A hand-operated wrist lock needs its sliding bolt. The bolt's axis is parallel to the hinge and 13 mm from it; measure along it from the wrist's middle. A steel sector on the hinge has a rib from -3 to +3 mm, of 13.9 mm radius, with parallel slots 2.1 mm wide. The bolt slides in 5.03 mm bores that run from 3.25 to 22.7 mm on both sides. Plates 3 mm thick with 2.7 mm holes close the bores.

Moving 8 mm toward minus frees the wrist. The bolt must stop and stay put at both ends: a 2.5 mm spring ball presses on it at -12.9 mm, from the hinge's side. A button with a 2.5 mm bore sits at +34 to +38 mm; the other end is pushed to lock. The torque is up to 49 N m. It sees sweat. 300 a year.

At 13 mm radius, 49 N m is 3.8 kN, so the bolt is 420 stainless: turned, milled, hardened to 48 HRC and ground.

The middle is milled to a flat tooth 2 mm wide that lies 1.9 mm deep in the slot. On the 6 mm rib the flank sees 3.8 kN / 11.4 mm² = 330 MPa. Its parallel sides give the load no way to push it out. The tooth's tip reaches 1.5 mm into the far bore and has a lead-in for finding the slot.

Beside the tooth is a waist. Moved 8 mm, it lies over the rib with 0.1 mm of room, so the wrist turns while the rib keeps the bolt from rotating.

The 5 mm body is 37.4 mm long, 8 mm less than the space between the plates, so its shoulders stop it at both ends. The 2.5 mm ends pass through the plates. Two 90° dimples, 8 mm apart, catch the ball.

The model, in CadQuery:

```python
"""Lock bolt. Its +x faces the hinge. Pressed in, its waist rides on the rib's rim, which keeps it from turning."""

import cadquery as cq

PRESS = 0.02
PLATFORM_HALF = 22.7
BOLT_D = 5
BOLT_TRAVEL = 8
BOLT_END_D = 2.5
BOLT_Y = (-25.7, 37.9)
BOLT_TOOTH = 2
TOOTH_ROOT = 0.8
TOOTH_LEAD_IN = 0.4
BOLT_SEAT = 1.5  # locked, the tooth reaches this far into the far bore
PLUNGER_Y = -12.9
DIMPLE_D = 2
RIB_HALF = 3
RIB_GAP = 0.25


def turned(profile):
    """Revolves a profile of (diameter, place along the axis)."""
    return cq.Workplane("XZ").polyline([(d / 2, at) for d, at in profile]).close().revolve(360, (0, 0), (0, 1))


TOOTH_Y, WAIST_END = (-RIB_HALF - TOOTH_ROOT, RIB_HALF + RIB_GAP + BOLT_SEAT), RIB_HALF + 2 * RIB_GAP + BOLT_TRAVEL
BOLT_SHOULDER, DIMPLES = BOLT_TRAVEL - PLATFORM_HALF, (PLUNGER_Y, PLUNGER_Y + BOLT_TRAVEL)
BOLT_NOSE = [(BOLT_END_D - 0.8, BOLT_Y[0]), (BOLT_END_D, BOLT_Y[0] + 0.4), (BOLT_END_D, BOLT_SHOULDER), (BOLT_D - 0.4, BOLT_SHOULDER), (BOLT_D, BOLT_SHOULDER + 0.2)]
BOLT_STEM = [(BOLT_END_D - 0.4, BOLT_Y[1]), (BOLT_END_D + PRESS, BOLT_Y[1] - 0.3), (BOLT_END_D + PRESS, PLATFORM_HALF), (BOLT_D, PLATFORM_HALF)]

half, (root, tip) = BOLT_TOOTH / 2, TOOTH_Y
waist = (
    cq.Workplane("YZ", origin=(-half, 0, 0))
    .moveTo(0, tip)
    .lineTo(half - TOOTH_LEAD_IN, tip)
    .lineTo(half, tip - 2 * TOOTH_LEAD_IN)
    .lineTo(half, root + TOOTH_ROOT)
    .tangentArcPoint((half + TOOTH_ROOT, root), relative=False)
    .lineTo(BOLT_D, root)
    .lineTo(BOLT_D, WAIST_END)
    .lineTo(0, WAIST_END)
    .mirrorY()
    .extrude(BOLT_D + half)
)
tooth_top = (
    cq.Workplane("XY", origin=(half, -BOLT_D, root))
    .box(BOLT_D - half, 2 * BOLT_D, WAIST_END - root, centered=False)
)

result = turned([(0, BOLT_Y[0]), *BOLT_NOSE, *BOLT_STEM[::-1], (0, BOLT_Y[1])]).cut(waist).cut(tooth_top)
for y in DIMPLES:  # locked, free
    result = result.cut(
        cq.Workplane(obj=cq.Solid.makeCone(0, DIMPLE_D, DIMPLE_D, cq.Vector((BOLT_D - DIMPLE_D) / 2, 0, y), cq.Vector(1, 0, 0)))
    )
```
